This part joins a frameless motor, its brake and a strain wave gear into one drive for the first axis of a small robot. z = 0 is the gear's rear face, with the gear on the plus side.
- Gear: flange 107 mm, spigot 82 x 2.5 mm, eight M5 screws on 96 mm, which also clamp this part to the robot's base. An 82 x 1.5 O-ring seals the joint. Peak reaction 150 N m.
- Behind the spigot a pressed-in bearing shield, 82.06 mm across, ends at z = -4.5.
- Base: bore of 86 mm.
- Stator: 80 mm across, bonded, from z = -5 to -40, with its plug socket on the side at z = -35.4.
- Rear bearing: 35 x 47 x 7 mm, clamped by the brake's 47 mm pilot, 1.5 mm high.
- Brake: three M3 on 63 mm, 2 N m.
- The stator's heat must reach the base.
- 1,500 a year.

Everything here is round and must run true to one axis, so the part is turned from 6061-T6, which also leads the stator's heat to the base. The bearing seat is finished in soft jaws bored to the flange.

The stator's 80 mm bore inside the 86 mm body leaves a 3 mm wall. The stator rests on a 9.8 mm floor, thick enough for blind M3 brake threads 5.8 mm deep. From behind, the 47 mm seat is 8.3 mm deep, held to ±0.05, and in it the brake's pilot clamps the bearing against a 1.5 mm lip. A seat of 8.5, 7 for the bearing and 1.5 for the pilot, doesn't do so surely: the bearing may be up to 0.12 mm narrower than 7, and the brake then meets the housing's rear face first and leaves the ring that much play. Bearing and pilot together are never under 8.38, so the pilot always bears on the ring, and the brake stands 0.03 to 0.25 mm clear of the rear face. That face lies at z = -49.8 for this; a thicker lip would push the shaft and the gear's cam back instead.

The gear's torque passes through the 5 mm flange by friction: eight screws at 8 kN give 8 x 8,000 x 0.12 x 0.048 = 369 N m against 150. A step beside the spigot bore holds the O-ring, and a 14 mm window in the side lets the plug in.

The model, in CadQuery:

```python
"""A1 motor housing."""

import cadquery as cq

LEAD_IN = 0.5
SLIP = 0.04
BEARING_PRESS = 0.012  # N7 seats and k5 journals

# gear
flange_d, pcd, count, spigot_d = 107, 96, 8, 82
gear_clearance = 5.5
MOTOR_FLANGE = 5

# motor kit
can_d, stator_d, stator_l = 86, 80, 35
bearing = 47
brake_pcd = 63
brake_screw, brake_pitch, brake_depth = 3, 0.5, 5.8

STATOR_GAP = 5
CAN_FLOOR = 9.8  # the lip and an 8.3 bearing seat, 0.2 less than bearing and brake pilot, so that the brake clamps the ring
CAN_LIP = 1.5
PLUG_HOLE = 14
O_RING = 1.5
SHIELD_SEAT = -4.5

end = -(STATOR_GAP + stator_l + CAN_FLOOR)
floor = end + CAN_FLOOR
groove = -0.8 * O_RING
can_r = (can_d - SLIP) / 2
flange_r = flange_d / 2
spigot_r = spigot_d / 2
stator_r = stator_d / 2
bearing_r = (bearing - BEARING_PRESS) / 2
lip_r = (bearing - 4) / 2

profile = [
    (bearing_r, end + 0.3),
    (bearing_r + 0.3, end),
    (can_r - LEAD_IN, end),
    (can_r, end + LEAD_IN),
    (can_r, -MOTOR_FLANGE),
    (flange_r - LEAD_IN, -MOTOR_FLANGE),
    (flange_r, -MOTOR_FLANGE + LEAD_IN),
    (flange_r, -LEAD_IN),
    (flange_r - LEAD_IN, 0),
    # The step round a gear's spigot in which an O-ring closes the grease room
    (spigot_r + 2, 0),
    (spigot_r + 2, groove),
    (spigot_r, groove),
    (spigot_r, SHIELD_SEAT),
    (stator_r + 0.3, SHIELD_SEAT),
    (stator_r, SHIELD_SEAT - 0.3),
    (stator_r, floor),
    (lip_r, floor),
    (lip_r, floor - CAN_LIP),
    (bearing_r, floor - CAN_LIP),
]
piece = cq.Workplane("XZ").polyline(profile).close().revolve(360, (0, 0, 0), (0, 1, 0))

# gear screws
gear_screws = (
    cq.Workplane("XY")
    .polarArray(pcd / 2, 180 / count, 360, count)
    .circle(gear_clearance / 2)
    .extrude(-(MOTOR_FLANGE + 0.2))
)

# brake screws
drill = brake_screw - brake_pitch
drill_depth = brake_depth + 1.5 * brake_pitch + 0.25
tapped = (
    cq.Workplane("XZ")
    .polyline([
        (0, end),
        (brake_screw / 2, end),
        (brake_screw / 2, end + brake_depth),
        (drill / 2, end + brake_depth),
        (drill / 2, end + drill_depth),
        (0, end + drill_depth + 0.3 * drill),
    ])
    .close()
    .revolve(360, (0, 0, 0), (0, 1, 0))
    .val()
)
brake_screws = (
    cq.Workplane("XY")
    .polarArray(brake_pcd / 2, 60, 360, 3)
    .eachpoint(lambda place: tapped.moved(place))
)

# plug window
plug_window = (
    cq.Workplane("YZ", origin=(stator_r - 1.5, 0, 4.6 - STATOR_GAP - stator_l))
    .circle(PLUG_HOLE / 2)
    .extrude(5)
)

result = piece.cut(gear_screws).cut(brake_screws).cut(plug_window)
```
